This is the right half of the fork that joins a robot finger to its knuckle; it passes on 1.2 N m of bending torque and resists 10 N sideways at the tip, 108 mm away. From the knuckle axis on the finger's centreline, the driving gear presents a 13 mm face 21 mm to the right, with four M2 threads and a dowel on a 4.7 mm radius and a bush nose 5.62 mm across standing 2 mm out, round a 4 mm shaft that ends at 25 mm; the phalanx sits 20 mm up, 13.5 mm wide on this side, with M2 screws 5.5 mm ahead and behind and a dowel between, all 23.2 mm up. The left half meets it on the centreline; gear teeth reach 18.2 mm up from 7.5 mm behind, a rod passes in front within 3 mm of the centreline and 3 mm ahead of it, and the housing's top edge lies 19.5 mm down and 20 mm out when the fork tilts 20 degrees. Bent by 90 degrees at that tilt, the fork also has to pass the palm lug, whose foot is 18 mm wide and reaches 18.6 mm ahead, with its top 12.5 mm down. Twenty a year.

The fork needs strength in thin sections, so it is milled from 7075. A 4 mm cheek lies against the gear face. Four screws and a dowel take the torque: 1.2 N m / 4.7 mm = 255 N even if the dowel carried it alone. A 5.65 mm pilot bore centres the cheek on the bush.

The cheek is rounded to an 11 mm radius. Tilted by 20 degrees, its lower corner drops to 25 sin 20° + 11 cos 20° = 18.9 mm, which clears the housing by 0.6 mm.

A bridge 3 mm thick runs from the cheek to the centreline, 17 to 20 mm up. It is arched to 19 mm over the gear teeth, which leaves only 1 mm there. A blind hole 1.5 mm across in its front, 18 mm out, leaves 0.75 mm above and below, its thinnest walls. Its front corner is cut back to 2.4 mm ahead of the axis, out to 3.5 mm from the centreline, for the rod. The rest of its front ends 7.8 mm ahead of the axis: bent by 90 degrees and tilted by 20, it clears the palm lug's foot by 12.5 cos 20° - 9 sin 20° - 7.8 = 0.9 mm. An upstand 4 mm thick holds the phalanx from the side. Its screw heads are sunk 2.2 mm and lie above the cheek, where a key reaches them.

The part in CadQuery (millimetres):

```python
"""Right yoke."""

import math
import cadquery as cq

PLAY = 0.03  # running clearance, taken off the shaft
PRESS = 0.02  # the bush nose is this much over its nominal size
LEAD_IN = 0.3
CLEAR = 2.4  # for an M2 screw
HEAD_ROOM = 4.2
DOWEL_D = 2
SHAFT_ROOM = 4.3
PIN_ROOM = 0.02  # a pin is bonded into one of its holes with retaining compound, and slips into the others
DOWEL_ROOM = DOWEL_D + PIN_ROOM
DOWEL_OUT = 2.5
DOWEL_SPARE = 0.6
SMALL_HOLE_D = 1.5
SMALL_BUSH_D = 5.6
YOKE_SCREW_R = 4.7
YOKE_SCREW_HOLE = 2.2
BEVEL_DOWEL_ANGLE = 45
YOKE_W, YOKE_IN, FIRST_D, BRIDGE_UNDER, BRIDGE_TOP = 50, 21, 22, 17, 20
FIRST_W, UPSTAND_IN, SEAM, FIRST_SCREW_Y, FIRST_SCREW_Z = 35, 13.5, 26.5, 5.5, 23.2
ROD_ROOM_X = 3.5
ROD_ROOM_Y = -2.4
BRIDGE_ARCH, BRIDGE_ARCH_R, BRIDGE_ARCH_X = [(5, BRIDGE_UNDER), (8, 19)], 5.2, 9  # over the gear teeth behind the axis
BRIDGE_HOLE = (18, (BRIDGE_UNDER + BRIDGE_TOP) / 2)  # in the front of the right bridge
FOOT_FRONT = -7.8


def polar(r, degrees):
    return r * math.cos(math.radians(degrees)), r * math.sin(math.radians(degrees))


def block(xs, ys, zs):
    size = [b - a for a, b in (xs, ys, zs)]
    return cq.Workplane("XY", origin=(xs[0], ys[0], zs[0])).box(*size, centered=False)


def dowel_hole(body, plane, points):
    return (
        body.copyWorkplane(plane)
        .pushPoints(points)
        .cskHole(DOWEL_ROOM, DOWEL_ROOM + 2 * LEAD_IN, 90, depth=DOWEL_OUT + DOWEL_SPARE)
    )


HEAD_SUNK = 2.2
YOKE_PILOT = SMALL_BUSH_D + PRESS + PLAY

half = FIRST_D / 2
cheek = YOKE_W / 2 - YOKE_IN

arch = (
    cq.Workplane("YZ", origin=(-BRIDGE_ARCH_X, 0, 0))
    .polyline([*BRIDGE_ARCH, (FIRST_D, BRIDGE_ARCH[1][1]), (FIRST_D, BRIDGE_UNDER)])
    .close()
    .extrude(2 * BRIDGE_ARCH_X)
    .edges(cq.selectors.NearestToPointSelector((0, *BRIDGE_ARCH[1])))
    .fillet(BRIDGE_ARCH_R)
)

part = (
    cq.Workplane("YZ", origin=(YOKE_IN, 0, 0))
    .moveTo(-half, 0)
    .threePointArc((0, -half), (half, 0))
    .lineTo(half, BRIDGE_TOP)
    .lineTo(-half, BRIDGE_TOP)
    .close()
    .extrude(cheek)
    .union(block((0, YOKE_IN), (FOOT_FRONT, half), (BRIDGE_UNDER, BRIDGE_TOP)))  # its front passes the palm lug in a full bend
    .union(block((UPSTAND_IN, FIRST_W / 2), (-half, half), (BRIDGE_TOP, SEAM)))
    .cut(block((-YOKE_IN, ROD_ROOM_X), (-half, ROD_ROOM_Y), (BRIDGE_UNDER, SEAM)))
    .cut(arch)
)

part = (
    part.copyWorkplane(cq.Workplane("YZ", origin=(FIRST_W / 2, 0, 0)))
    .pushPoints([(-FIRST_SCREW_Y, FIRST_SCREW_Z), (FIRST_SCREW_Y, FIRST_SCREW_Z)])
    .cboreHole(CLEAR, HEAD_ROOM, HEAD_SUNK, depth=FIRST_W / 2 - UPSTAND_IN)
)
part = dowel_hole(part, cq.Workplane("ZY", origin=(UPSTAND_IN, 0, 0)), [(FIRST_SCREW_Z, 0)])

inside = cq.Workplane("ZY", origin=(YOKE_IN, 0, 0))
outside = cq.Workplane("YZ", origin=(YOKE_W / 2, 0, 0))
part = (
    part.copyWorkplane(inside)
    .pushPoints([(0, 0)])
    .cskHole(YOKE_PILOT, YOKE_PILOT + 2 * LEAD_IN, 90, depth=2.6)  # the yoke bush is its pilot
    .copyWorkplane(outside)
    .pushPoints([(0, 0)])
    .hole(SHAFT_ROOM, cheek)
    .copyWorkplane(outside)
    .pushPoints([polar(YOKE_SCREW_R, 90 * k) for k in range(4)])
    .hole(YOKE_SCREW_HOLE, cheek)
)
dowel_y, dowel_z = polar(YOKE_SCREW_R, BEVEL_DOWEL_ANGLE)
part = dowel_hole(part, inside, [(dowel_z, dowel_y)])

result = (
    part.copyWorkplane(cq.Workplane("XZ", origin=(0, FOOT_FRONT, 0)))
    .pushPoints([BRIDGE_HOLE])
    .hole(SMALL_HOLE_D, SMALL_HOLE_D)
)
```
